Background: the engine doors of a brush mower have an air opening in their flat roof, one door on each side. Each opening needs a screen that keeps twigs and leaves out and lets cooling air through.

Requirements, with x to the rear and y outward from the machine's centre line, in mm:

- The opening's corners are (142, 66), (368, 66), (345, 212) and (142, 212), each rounded at 20. The other door's opening is its mirror image, and one part should serve both.
- The screen lies against the underside of the sheet, all round.
- On the right door a cut-out for the air intake ends at x 132. The screen must not show in it.
- At least 60% of the area stays open.
- Nothing thicker than a 10 mm twig may pass.
- Rain, engine heat and vibration; 60 a year.

Sixty screens a year suit a turret punch: it makes the holes with one standard tool and then parts the outline, from 0.9 mm DC01 sheet that is painted afterwards.

Hexagonal holes leave even webs. At 8 mm across flats and 9.5 mm pitch the webs are 1.5 mm wide, and (8 / 9.5)² = 71% of the field is open. A 10 mm twig stays out.

The rim laps the opening by 9 mm all round for the adhesive. More isn't possible, since the strip between opening and intake cut-out is 10 mm wide. The screen ends at x 133 and stays hidden. Only holes whose centres lie inside the opening are punched, so at least 4 mm of the lap is solid.

The sheet is flat and has no front or back, so turned over it fits the other door.

CAD program (CadQuery, mm):

```python
"""Door roof screen."""

import math
import cadquery as cq

T1 = 0.91
DOOR_ROOF_WINDOW = [(142, 66, 20), (368, 66, 20), (345, 212, 20), (142, 212, 20)]
MESH_HOLE, MESH_PITCH = 8, 9.5  # hexagons
SCREEN_LAP = 9


def perforation(opening):
    """Centres of the holes that lie in an opening."""
    solid, step = opening.solids().val(), MESH_PITCH * math.sin(math.pi / 3)
    box, centres = solid.BoundingBox(), []
    for column in range(math.ceil(box.xmin / step), math.floor(box.xmax / step) + 1):
        for row in range(math.floor(box.ymin / MESH_PITCH), math.floor(box.ymax / MESH_PITCH) + 1):
            x, y = column * step, (row + column % 2 / 2) * MESH_PITCH
            if solid.isInside(cq.Vector(x, y, T1 / 2)):
                centres.append((x, y))
    return centres


def screen(corners):
    """A perforated sheet that laps its opening all round."""
    points, radius = [(x, y) for x, y, _ in corners], corners[0][2]
    opening = cq.Workplane("XY").polyline(points).close().extrude(T1).edges("|Z").fillet(radius)
    sheet = (
        cq.Workplane("XY")
        .polyline(points)
        .close()
        .offset2D(SCREEN_LAP, "intersection")
        .extrude(T1)
        .edges("|Z")
        .fillet(radius + SCREEN_LAP)
    )
    cells = (
        cq.Workplane("XY")
        .pushPoints(perforation(opening))
        .polygon(6, MESH_HOLE / math.cos(math.pi / 6))
        .extrude(T1)
    )
    return sheet.cut(cells)


result = screen(DOOR_ROOF_WINDOW)
```
